Behind the rear axle of a field robot hangs a cross slide with a rake. Two arms, 100 mm apart, carry it. Please design the arm.

Datum: the front one of two M5 threads in the pad on the axle; positive is rearward. The second thread is at 22. The pad is 15 mm wide and flat on top. At 116.5 the slide's cross rail, 15 mm wide, lies on the arm and is held by an upright M6 bolt. The rail's underside is 15 mm above the pad.

With the rake at its far side and the robot bouncing, one arm takes 130 N downward at the rail; in work it is also pulled with 80 N along its length. Weight here is unsprung, so keep it low. Mud and stones get at it. Yearly need: two.

Pad and rail are both flat and 15 mm apart in height, which a straight 15 mm square section bridges without any bend. Solid bar would weigh 81 g. Tube with a 1.5 mm wall weighs 29 g, so I saw 134 mm of 6061 tube and drill it in a jig.

The worst section is at the rear pad screw, where a 5.5 mm hole pierces the top and bottom walls. The load acts 94.5 mm away: 130 x 94.5 = 12,300 N mm on a modulus of 231 mm³, or 53 MPa. The alloy yields at about five times that.

Three upright holes do the job: 5.5 mm at 10 and 32 mm from the front end, and 6.6 mm at 126.5. The bore is 12 mm square, so plain 12 mm distance sleeves round the bolts keep the walls from being crushed.

The model, in FreeCAD:

```python
"""Slide arm. x runs rearward from its front end, so the front pad thread lies at x = 10; z = 0 is the tube's mid-height, 7.5 above the pad."""

import FreeCAD as App
import Part
from FreeCAD import Vector

CLEAR = {2: 2.4, 3: 3.4, 4: 4.5, 5: 5.5, 6: 6.6}
WHEELBASE = 350
AXLE_Y = WHEELBASE / 2
SADDLE_HOLES = (28, 50)
RAIL = 15
ARM_WALL = 1.5
ARM_FROM = -193
RAIL_Y = -319.5
ARM_L = ARM_FROM - RAIL_Y + RAIL / 2


def block(x, y, z):
    """A box between the given limits."""
    return Part.makeBox(x[1] - x[0], y[1] - y[0], z[1] - z[0], Vector(x[0], y[0], z[0]))


def across(x, d, size=RAIL):
    return Part.makeCylinder(d / 2, size, Vector(x, 0, size / 2), Vector(0, 0, -1))


ARM_HOLES = [*[across(ARM_FROM + AXLE_Y + y, CLEAR[5]) for y in SADDLE_HOLES], across(ARM_FROM - RAIL_Y, CLEAR[6])]


def make_slide_arm():
    outer = (-RAIL / 2, RAIL / 2)
    inner = (ARM_WALL - RAIL / 2, RAIL / 2 - ARM_WALL)
    arm = block((0, ARM_L), outer, outer).cut(block((0, ARM_L), inner, inner))
    for hole in ARM_HOLES:
        arm = arm.cut(hole)
    return arm


result = make_slide_arm()
Part.show(result)
```
